Four AA cells (14.5 x 50.5 mm at most) power a classroom rover from this open box, stuck by its floor under a plate. The datum is the middle of that floor's outside, with x along the cells. Motor units limit it at x = ±48. It holds five contact plates, 0.5 mm thick and 14.5 mm high: three 29.2 mm wide that join cells, and two 13.8 mm wide, whose solder tags rise 1.2 mm above them and bend back 5.5 mm, away from the cells. Their pips stand 0.7 mm high, and springs push each cell with 6 N. It also holds a 4.4 x 11.6 x 5.6 mm slide switch, worked through a long side, and a lead's 5.6 x 3.4 mm grommet at the -x end, y = 13. The lid has two tabs, 8 x 1.2 mm, at the +x end, y = ±24, and a 2.2 mm screw at x = -32, y = 0. A reversed cell must make no contact. 10,000 a year.

ABS is tough enough for snap hooks and moulds all the pockets in one shot. The box is 72 x 65 x 17.5 mm with 1.5 mm walls. The cells lie side by side at 15.4 mm pitch, and a partition leaves a 9.4 mm room for switch and wires.

Each contact drops into its own pocket between full-height ribs, so neighbours cannot touch. A hook then closes over its top. The plain hook arms are 1.3 mm thick and bend 0.6 mm over 14.6 mm, a strain of about 0.55%. Windows in the floor let the mould form the hooks' undersides without slides.

Keepers in front of the contacts stand about 0.7 mm proud of the pips. A cell's nub reaches past them, but a reversed cell's flat end does not.

The springs push each end with 24 N in all, so buttresses back the partition and ribs back the far wall. That wall rises 1.5 mm above the rim, with slots for the lid's tabs.

The model, in FreeCAD:

```python
"""Battery box."""

import math
import FreeCAD as App
import Part
from FreeCAD import Vector

DRAFT, FINE_DRAFT = 1, 0.5
GROMMET_W, GROMMET_H = 5.6, 3.4
BOX_L, BOX_W, BOX_H, BOX_WALL, BOX_R = 72, 65, 17.5, 1.5, 2.5
BOX_INNER_Y = BOX_W / 2 - BOX_WALL
CELL_L = 50.3
CELL_PITCH = 15.4
CELL_Z = BOX_WALL + 7.25
CELL_Y = [(k - 1.5) * CELL_PITCH for k in range(4)]
CONTACT_T = 0.5
CONTACT_H = 14.5
SLOT_PLAY = 0.15
POCKET_RIB_T = 1.3
CONTACT_TOP = BOX_WALL + CONTACT_H
PIP_H = 0.7
SPRING_L = 5.4
BAY_X1 = BOX_L / 2 - BOX_WALL - 1
BAY_X0 = BAY_X1 - CELL_L - SPRING_L - PIP_H - 2 * CONTACT_T
PARTITION_T, DIVIDER_T, DIVIDER_H, KEEPER_W, KEEPER_T = 1.2, 1, 6.5, 4.8, 1.3
CONTACT_SLOT = CONTACT_T + SLOT_PLAY
HOOK_Z, HOOK_H, HOOK_REACH, HOOK_WINDOW, SWITCH_HOOK_W = CONTACT_TOP + 0.1, 1.2, 0.6, 1.5, 2.4  # snap hooks; each bends by 1% at most as its piece goes in
LID_TAB_Y, LID_TAB_W, LID_TAB_T, LID_SCREW, LID_SCREW_X = 24, 8, 1.2, (2.2, 6.5), -32
LID_BOSS_CORE_D, LID_BOSS_CORE_H = 3, 10.5
ROOM_X = (BOX_WALL - BOX_L / 2, BAY_X0 - PARTITION_T)  # the wiring room, behind the partition
SWITCH_SIZE = (4.4, 11.6, 5.6)
SWITCH_KNOB = 3
SWITCH_THROW = 3
SWITCH_PLAY = 0.1
SWITCH_X, SWITCH_Y, SWITCH_Z = ROOM_X[0] + 1 + SWITCH_SIZE[2] / 2, 0.15 - BOX_INNER_Y, CONTACT_TOP - SWITCH_SIZE[1] / 2  # it stands on end in the side wall, its pins along the room
HALF_TURN = App.Rotation(Vector(0, 0, 1), 180)
NEAR_HOOKS = [(App.Placement(Vector(BAY_X0 + CONTACT_SLOT, side * CELL_PITCH, 0), HALF_TURN), KEEPER_W) for side in (-1, 1)]
FAR_HOOKS = [(App.Placement(Vector(BAY_X1 - CONTACT_SLOT, side * CELL_PITCH, 0), App.Rotation()), KEEPER_W) for side in (-1, 1)]
SWITCH_HOOK = (App.Placement(Vector(SWITCH_X + SWITCH_SIZE[2] / 2 + SWITCH_PLAY, SWITCH_Y + SWITCH_SIZE[0] / 2, 0), HALF_TURN), SWITCH_HOOK_W)
HOOKS = [*NEAR_HOOKS, *FAR_HOOKS, SWITCH_HOOK]
OUTLET_Y = 13


def rectangle(x0, x1, y0, y1, z, r):
    """The outline of a rectangle at z with corners r."""
    corners = [
        Part.makeCircle(r, Vector(x, y, z), Vector(0, 0, 1), angle, angle + 90)
        for x, y, angle in ((x1 - r, y1 - r, 0), (x0 + r, y1 - r, 90), (x0 + r, y0 + r, 180), (x1 - r, y0 + r, 270))
    ]
    edges = []
    for corner, following in zip(corners, corners[1:] + corners[:1]):
        edges += [corner, Part.makeLine(corner.Vertexes[-1].Point, following.Vertexes[0].Point)]
    return Part.Wire(edges)


def slab(x0, x1, y0, y1, z0, z1, r=0, draft=0):
    """A rectangle at z0 with corners r, extruded to z1; it narrows by the draft."""
    length, width, height = abs(x1 - x0), abs(y1 - y0), abs(z1 - z0)
    lean = height * math.tan(math.radians(draft))
    if r:
        return Part.makeLoft([rectangle(x0, x1, y0, y1, z0, r), rectangle(x0 + lean, x1 - lean, y0 + lean, y1 - lean, z1, r - lean)], True, True)
    # a wedge narrows along its y axis
    wedge = Part.makeWedge(-length / 2, 0, -width / 2, lean - width / 2, lean - length / 2,
                           length / 2, height, width / 2, width / 2 - lean, length / 2 - lean)
    wedge.Placement = App.Placement(Vector((x0 + x1) / 2, (y0 + y1) / 2, z0), App.Rotation(Vector(1, 0, 0), 90 if z1 > z0 else -90))
    return wedge


def post(d, z0, z1, x, y, draft):
    """A round boss or hole of diameter d at z0, to z1; it narrows by the draft."""
    height = abs(z1 - z0)
    return Part.makeCone(d / 2, d / 2 - height * math.tan(math.radians(draft)), height, Vector(x, y, z0), Vector(0, 0, 1 if z1 > z0 else -1))


def tab_slots(beyond):
    return [
        slab(BOX_L / 2 - BOX_WALL - 0.15, BOX_L / 2 + beyond, y - LID_TAB_W / 2 - 0.2, y + LID_TAB_W / 2 + 0.2, BOX_H - LID_TAB_T - 0.2, BOX_H)
        for y in (-LID_TAB_Y, LID_TAB_Y)
    ]


def box_notches():
    """For the switch's knob and for the grommet."""
    knob, low = SWITCH_KNOB / 2 + 0.4, SWITCH_Z - (SWITCH_KNOB + SWITCH_THROW) / 2 - 0.4
    return [
        slab(SWITCH_X - knob, SWITCH_X + knob, -BOX_W / 2 - 2, SWITCH_Y + 0.5, BOX_H, low, draft=FINE_DRAFT),
        slab(-BOX_L / 2 - 2, ROOM_X[0] + 0.6, OUTLET_Y - GROMMET_W / 2, OUTLET_Y + GROMMET_W / 2, BOX_H, BOX_H - GROMMET_H, draft=FINE_DRAFT),
    ]


def boss_core():
    """The lid screw's boss is cored from outside, up to its pilot hole."""
    return post(LID_BOSS_CORE_D, 0, LID_BOSS_CORE_H, LID_SCREW_X, 0, DRAFT)


def hook_pins(top):
    """The windows in the floor through which the hooks' undersides are moulded."""
    return [hook_steel(width, top).transformed(place.toMatrix()) for place, width in HOOKS]


def hook_steel(width, top, back=KEEPER_T / 2):
    return slab(-back, HOOK_WINDOW, -width / 2, width / 2, 0, top, draft=FINE_DRAFT)


def hook(width, rib):
    """An arm that rises from the floor, with a barb toward +x and a ramp above it; rib: it also stands between two contacts."""
    lean, top = HOOK_Z * math.tan(math.radians(FINE_DRAFT)), HOOK_Z + HOOK_H
    section = [(-KEEPER_T - lean, 0), (-lean, 0), (0, HOOK_Z), (HOOK_REACH, HOOK_Z), (HOOK_REACH, HOOK_Z + 0.2), (0, top), (-KEEPER_T + lean / 2, top)]
    outline = Part.makePolygon([Vector(px, -width, pz) for px, pz in section + section[:1]])
    arm = Part.Face(outline).extrude(Vector(0, 2 * width, 0))
    if rib:
        arm = arm.fuse(slab(-KEEPER_T / 2, HOOK_REACH, -POCKET_RIB_T / 2, POCKET_RIB_T / 2, HOOK_Z, 0, draft=FINE_DRAFT)).removeSplitter()
    return arm.common(hook_steel(width, top, 2 * KEEPER_T)).removeSplitter()


x, y, inner_y, wall_x = BOX_L / 2, BOX_W / 2, BOX_INNER_Y, ROOM_X[1]
deep, wide, high = SWITCH_SIZE
box = slab(-x, x, -y, y, BOX_H, 0, BOX_R, FINE_DRAFT)
box = box.makeFillet(1, [e for e in box.Edges if e.CenterOfMass.z < 0.01])
box = box.cut(slab(BOX_WALL - x, x - BOX_WALL, -inner_y, inner_y, BOX_H, BOX_WALL, BOX_R - BOX_WALL, FINE_DRAFT))
# the end wall stands as high as the lid, whose tabs hook into it
box = box.fuse(slab(x - BOX_WALL, x, BOX_R - y, y - BOX_R, BOX_H, BOX_H + BOX_WALL)).removeSplitter()
for slot in tab_slots(1):
    box = box.cut(slot)

walls = []
# the partition is open behind the hooks, and low under the solder tags
inner, outer = (CELL_PITCH + side * (KEEPER_W / 2 + 0.8) for side in (-1, 1))
for y0, y1 in ((-inner_y - 0.6, -outer), (-inner, inner), (outer, inner_y + 0.6)):
    walls.append(slab(wall_x - 0.15, BAY_X0, y0, y1, BOX_WALL, BOX_H if y0 == -inner else CONTACT_TOP, draft=FINE_DRAFT))
# buttresses behind the partition and ribs on the far wall take the springs' thrust
for rib, length in ((0, wall_x - LID_SCREW_X - 2), *((cell_y, 2.5) for cell_y in CELL_Y[1:])):
    walls.append(slab(wall_x - length, wall_x + 0.3, rib - PARTITION_T / 2, rib + PARTITION_T / 2, BOX_WALL, CELL_Z + 1.5, draft=FINE_DRAFT))
for cell_y in CELL_Y:
    walls.append(slab(BAY_X1, x - BOX_WALL / 2, cell_y - KEEPER_T / 2, cell_y + KEEPER_T / 2, BOX_WALL, CONTACT_TOP, draft=FINE_DRAFT))
for k in (-1, 0, 1):
    clear = CONTACT_SLOT + (KEEPER_T + 1.2 if k else 0.3)
    walls.append(slab(BAY_X0 + clear, BAY_X1 - clear, k * CELL_PITCH - DIVIDER_T / 2, k * CELL_PITCH + DIVIDER_T / 2, BOX_WALL, DIVIDER_H, draft=FINE_DRAFT))
# Each contact has a pocket of its own: a full-height rib at each edge, keepers before it, and a hook over its top.
# Keepers and hooks stand proud of the pips, so that a reversed cell makes no contact.
for end, way, wall, ribs in ((BAY_X0, 1, wall_x, (-2, 2)), (BAY_X1, -1, x - 0.4, (-2, 0, 2))):
    back = end + way * CONTACT_SLOT
    for k in (-2, 0, 2):
        y0, y1 = (max(min(k * CELL_PITCH + side * KEEPER_W / 2, inner_y + 0.5), -inner_y - 0.5) for side in (-1, 1))
        walls.append(slab(back, back + way * KEEPER_T, y0, y1, BOX_WALL, CONTACT_TOP if k in ribs else DIVIDER_H, draft=FINE_DRAFT))
        if k in ribs:
            walls.append(slab(wall + way * 0.6, back + way * 0.6, k * CELL_PITCH - POCKET_RIB_T / 2, k * CELL_PITCH + POCKET_RIB_T / 2, BOX_WALL, CONTACT_TOP, draft=FINE_DRAFT))
box = box.multiFuse(walls).removeSplitter()

for pin in hook_pins(BOX_WALL):
    box = box.cut(pin)
for place, width in HOOKS:
    box = box.fuse(hook(width, (place, width) in NEAR_HOOKS).transformed(place.toMatrix()))
box = box.removeSplitter()

# the switch stands on a rib, between a cheek and its hook, before two back stops
middle, stop = SWITCH_Y + deep / 2, SWITCH_Y + deep + SWITCH_PLAY
seat = [
    slab(ROOM_X[0] - 0.6, SWITCH_X + 0.3, middle - 0.6, middle + 0.6, BOX_WALL, CONTACT_TOP - wide, draft=FINE_DRAFT),
    slab(ROOM_X[0] - 0.6, SWITCH_X - high / 2 - SWITCH_PLAY, middle - 0.6, middle + 0.6, BOX_WALL, CONTACT_TOP, draft=FINE_DRAFT),
]
for wall, side in zip(ROOM_X, (-1, 1)):
    seat.append(slab(SWITCH_X + side * (high / 2 - 1.2), wall + side * 0.6, stop, stop + KEEPER_T, BOX_WALL, CONTACT_TOP, draft=FINE_DRAFT))
box = box.multiFuse(seat).removeSplitter()
for notch in box_notches():
    box = box.cut(notch)

box = box.fuse(post(5.4, BOX_WALL, BOX_H, LID_SCREW_X, 0, DRAFT))
box = box.fuse(slab(-x + 0.8, LID_SCREW_X, -2, 2, BOX_WALL, BOX_H, draft=FINE_DRAFT)).removeSplitter()
box = box.cut(post(0.8 * LID_SCREW[0] + 0.05, BOX_H, LID_BOSS_CORE_H, LID_SCREW_X, 0, FINE_DRAFT))
box = box.cut(boss_core())

result = box.removeSplitter()
Part.show(result)
```
